Around the load deck of a mobile robot runs an edge that hides the ribs below and that people touch as they load. The deck plate it surrounds is aluminium, 495.8 × 765.8 mm with 57.9 mm corner radii and 3 mm thick, and the ribs reach 23 mm below the plate's top. A laser scanner looks out beneath, its top 31 mm below that same surface, and must stay uncovered. The finished deck may measure 510 × 780 mm at most. Boxes will knock against the edge; 200 a year.

The height is caught between two neighbours: 23 mm of ribs to hide, and a scanner that starts 31 mm down. At 25 mm the edge covers the ribs by 2 mm and stays 6 mm above the scanner.

A closed band with four round corners is easiest as one strip, about 2.4 m long, laser-cut from 2 mm 5052-H32. It is formed at the corners to a 60 mm outside radius and welded shut in the middle of the rear side, away from the bends. The alloy takes the bends and welds to the plate.

Inside, it leaves 0.1 mm all round the plate, enough to slip on and close enough to weld. The finished size is 500 × 770 mm. Both lower edges and the upper outer edge are broken 0.3 mm for hands. The welder does this while grinding the seam.

The model, in CadQuery:

```python
"""Deck skirt. Its free edges are dressed by hand, with the weld to the plate.

z = 0 is the lower edge; the upper edge, at z = 25, is flush with the deck plate's top. The rear is at +y.
"""

import cadquery as cq

SKIN = 2
WELD_GAP = 0.2
EDGE_BREAK = 0.3  # on the cut edges that a hand meets
BODY_W, BODY_L, CORNER_R = 500, 770, 60
DECK_EDGE = 25
UP = (True, True, False)


def plan(inset=0):
    """The body's outline from above."""
    return (
        cq.Sketch()
        .rect(BODY_W - 2 * inset, BODY_L - 2 * inset)
        .vertices()
        .fillet(CORNER_R - inset)
        .reset()
    )


dressed = True

skirt = (
    cq.Workplane("XY")
    .placeSketch(plan())
    .extrude(DECK_EDGE)
    .cut(cq.Workplane("XY").placeSketch(plan(SKIN)).extrude(DECK_EDGE))
)
if dressed:
    top = skirt.faces(">Z").val()
    skirt = skirt.faces("<Z").edges().add(top.outerWire().Edges()).chamfer(EDGE_BREAK)

seam = (
    cq.Workplane("XY")
    .box(WELD_GAP, 4 * SKIN, DECK_EDGE, centered=UP)
    .translate((0, BODY_L / 2, 0))
)
skirt = skirt.cut(seam)

result = skirt
```
